Behind a delivery robot's equipment bay, a lower rear panel must keep out spray and carry the controls; 150 a year are wanted, on a tool of a few thousand dollars. With heights from the floor, x from the centre line to the robot's left and depth back from the frame's end, M5 threaded seats stand at (±270, 456), depth 40 mm, and at (±200, 234), depth 95 mm, two bumper arms 31.75 mm square pass out at x ±130 between heights 182 and 214, and an 18 mm cable sleeve passes at (−60, 233). The panel holds lamps with 40 mm bosses at (±285, 600), a charge socket with a 40 mm boss at (0, 590) that stands 16 mm proud, an isolator with a 22 mm boss at (−130, 590) whose key stands 24 mm proud, an 84 mm fan at (130, 590) that stands 12 mm proud and has M4 studs at (89, 631) and (171, 549), a 22 mm brake handle at (0, 345) and 22 mm probes at (±250, 380), all below a lid at height 715.5. A bumper bolted on the arms fills depths 103 to 195 mm at heights 211 to 255. The panel closes the bay against foam: on the deck, at heights 478 to 488 and out to depth 43 mm, and on the side hatches, at x ±342 to ±352 and out to depth −13.5 mm. The side skirts begin at x ±352.

The two rows of seats lie 55 mm apart in depth, so the panel steps: an upright face above, and an apron from about 305 mm down that reaches out over the bumper arms. I vacuum form it in ASA, since one simple tool fits the budget and the sheet needs no paint. The form has about 1.7 times the area of its footprint, so it takes a 5 mm sheet to leave a wall of 3 mm on average. The sides have 3 degrees of draft.

The charge socket, fan and isolator share a well 400 × 140 mm and 16 mm deep. In it the fan and socket do not stand out beyond the panel, where a ledge that overhangs the bumper could break them; the isolator's key still stands 8 mm out. The well's sides slope at 45 degrees so that the sheet does not thin in a sharp corner.

Holes are drilled in a jig: 40.5 and 22.5 mm for threaded bosses, 22 mm for the snap-in probes, 18 mm for the cable sleeve, 7 mm for M5 screws and 5 mm for the fan's studs. The fan's 85 mm opening is routed. The arm notches leave 3 mm round each tube and run out at the foot, so the panel comes off without removing the arms. The bumper must come off first, as it covers the two lower screws.

The model, in CadQuery:

```python
"""Tail. x and z are the brief's x and height; y runs rearward, and the frame's end lies at y = 597."""

import math
import cadquery as cq

SHELL, DRAFT, OVERRUN = 3, 3, 12  # formed wall, its draft, and how far the tool runs past the trim line
BODY_X = 350
BODY_TOP = 1400
NOSE_X = 349
SILL_Z = 172
APRON_TOP = 305
NOSE_BACK = 580
APRON_Y = 695
SKIRT_TOP = 715
TAIL_Y, TAIL_WELL = 640, 16
BUMPER_ARM_X = 130
BUMPER_ARM_Z = 198
RAIL = 38.1
TUBE = 31.75
PANEL_HOLE = 7
RAIL_TOP = 475
RAIL_Z = RAIL_TOP - RAIL / 2
PANEL_FIX_X, APRON_FIX, APRON_FIX_Z, EDGE_LEAD_X = 270, 200, 234, 60
BEAM_Z = BUMPER_ARM_Z + (TUBE + RAIL) / 2
SLEEVE_HOLE = 18
TAIL_PROBES = (-250, 250)
TAIL_PROBE_Z = 380
TAIL_LAMP, WELL_Z, WELL_PITCH, FAN_D, FAN_STUD = (285, 600), 590, 130, 84, 41
RELEASE_Z = 345
WELL_Y = TAIL_Y - TAIL_WELL
SMALL_BOSS, LARGE_BOSS = 22, 40  # panel holes: 22 mm to IEC 60947-5-1, and M40
TAN_DRAFT = math.tan(math.radians(DRAFT))


def outline(corners, inset):
    """The corners of a counterclockwise polygon, moved `inset` inside it."""
    points = [cq.Vector(*c) for c in corners]
    moved = []
    for i, point in enumerate(points):
        before = (point - points[i - 1]).normalized()
        after = (points[(i + 1) % len(points)] - point).normalized()
        reach = inset / (1 + before.dot(after))
        moved.append((point.x - (before.y + after.y) * reach, point.y + (before.x + after.x) * reach))
    return moved


def stepped_panel(wall, radius=10):
    """A red end panel: this side profile between two drafted sides, with round edges."""
    back = NOSE_BACK - OVERRUN
    profile = [
        (back - wall, SILL_Z - 6),
        (APRON_Y, SILL_Z + 1),
        (APRON_Y, APRON_TOP - 3),
        (TAIL_Y, APRON_TOP + 2),
        (TAIL_Y, SKIRT_TOP - 2),
        (back - wall, SKIRT_TOP),
    ]
    front_x, rear_x = NOSE_X + 40 * TAN_DRAFT, NOSE_X - 140 * TAN_DRAFT
    plan = [
        (front_x, NOSE_BACK - 40),
        (rear_x, NOSE_BACK + 140),
        (-rear_x, NOSE_BACK + 140),
        (-front_x, NOSE_BACK - 40),
    ]
    sides = cq.Workplane("XY").polyline(outline(plan, wall)).close().extrude(BODY_TOP)
    return (
        cq.Workplane("YZ")
        .polyline(outline(profile, wall))
        .close()
        .extrude(BODY_X + 50, both=True)
        .edges("|X and >Y")
        .fillet(12 - wall)
        .edges(cq.selectors.NearestToPointSelector((0, TAIL_Y - wall, SKIRT_TOP - 2 - wall)))
        .fillet(12 - wall)
        .edges(cq.selectors.NearestToPointSelector((0, TAIL_Y - wall, APRON_TOP + 2 - wall)))
        .fillet(6 + wall)
        .intersect(sides)
        .faces(">X or <X")
        .edges("not <Y")
        .fillet(radius - wall)
    )


def well_edges(y):
    """Selects the edges around the well that lie at this y."""
    return cq.selectors.BoxSelector((-230, y - 0.1, WELL_Z - 95), (230, y + 0.1, WELL_Z + 95))


def tail_body(wall):
    flare = wall * math.tan(math.radians(22.5))
    depth = TAIL_WELL + 2
    grow = flare + depth
    mouth = cq.Sketch().rect(400 + 2 * grow, 140 + 2 * grow).vertices().fillet(20 + grow)
    # the well for the switch, the socket and the fan
    well = (
        cq.Workplane("XZ", origin=(0, TAIL_Y - wall + 2, WELL_Z))
        .placeSketch(mouth)
        .extrude(depth, taper=45)
    )
    return (
        stepped_panel(wall)
        .cut(well)
        .edges(well_edges(TAIL_Y - wall))
        .fillet(14 - wall)
        .edges(well_edges(WELL_Y - wall))
        .fillet(3 + wall)
    )


def formed():
    """The shell that is left of the form behind the trim plane."""
    kept = (
        cq.Workplane("XY")
        .box(2 * BODY_X + 100, 200, BODY_TOP, centered=(True, False, False))
        .translate((0, NOSE_BACK, 0))
    )
    return tail_body(0).cut(tail_body(SHELL)).intersect(kept)


def bore(y, places, diameter, depth=SHELL):
    """Cutters for holes at these (x, z) through a wall whose outer face lies at y."""
    return (
        cq.Workplane("XZ", origin=(0, y + 1, 0))
        .pushPoints(places)
        .circle(diameter / 2)
        .extrude(depth + 2)
    )


NOTCH_DEEP = 16


def notches():
    """The notches for the two bumper arms, which run out at the foot of an apron."""
    return (
        cq.Workplane("XZ", origin=(0, APRON_Y, 0))
        .pushPoints([(s * BUMPER_ARM_X, BUMPER_ARM_Z - TUBE / 2) for s in (1, -1)])
        .rect(TUBE + 6, 2 * TUBE + 6)
        .extrude(NOTCH_DEEP, both=True)
        .edges("|Y")
        .fillet(5)
    )


def make_tail():
    studs = [(WELL_PITCH - s * FAN_STUD, WELL_Z + s * FAN_STUD) for s in (1, -1)]
    return (
        formed()
        .cut(bore(TAIL_Y, [(s * TAIL_LAMP[0], TAIL_LAMP[1]) for s in (1, -1)], LARGE_BOSS + 0.5))
        .cut(bore(WELL_Y, [(0, WELL_Z)], LARGE_BOSS + 0.5))
        .cut(bore(WELL_Y, [(-WELL_PITCH, WELL_Z)], SMALL_BOSS + 0.5))
        .cut(bore(TAIL_Y, [(0, RELEASE_Z)], SMALL_BOSS + 0.5))
        .cut(bore(WELL_Y, [(WELL_PITCH, WELL_Z)], FAN_D + 1))
        .cut(bore(WELL_Y, studs, 5))
        .cut(bore(TAIL_Y, [(x, TAIL_PROBE_Z) for x in TAIL_PROBES], SMALL_BOSS))
        .cut(bore(TAIL_Y, [(s * PANEL_FIX_X, RAIL_Z) for s in (1, -1)], PANEL_HOLE))
        .cut(bore(APRON_Y, [(s * APRON_FIX, APRON_FIX_Z) for s in (1, -1)], PANEL_HOLE))
        .cut(bore(APRON_Y, [(-EDGE_LEAD_X, BEAM_Z)], SLEEVE_HOLE))
        .cut(notches())
    )


result = make_tail()
```
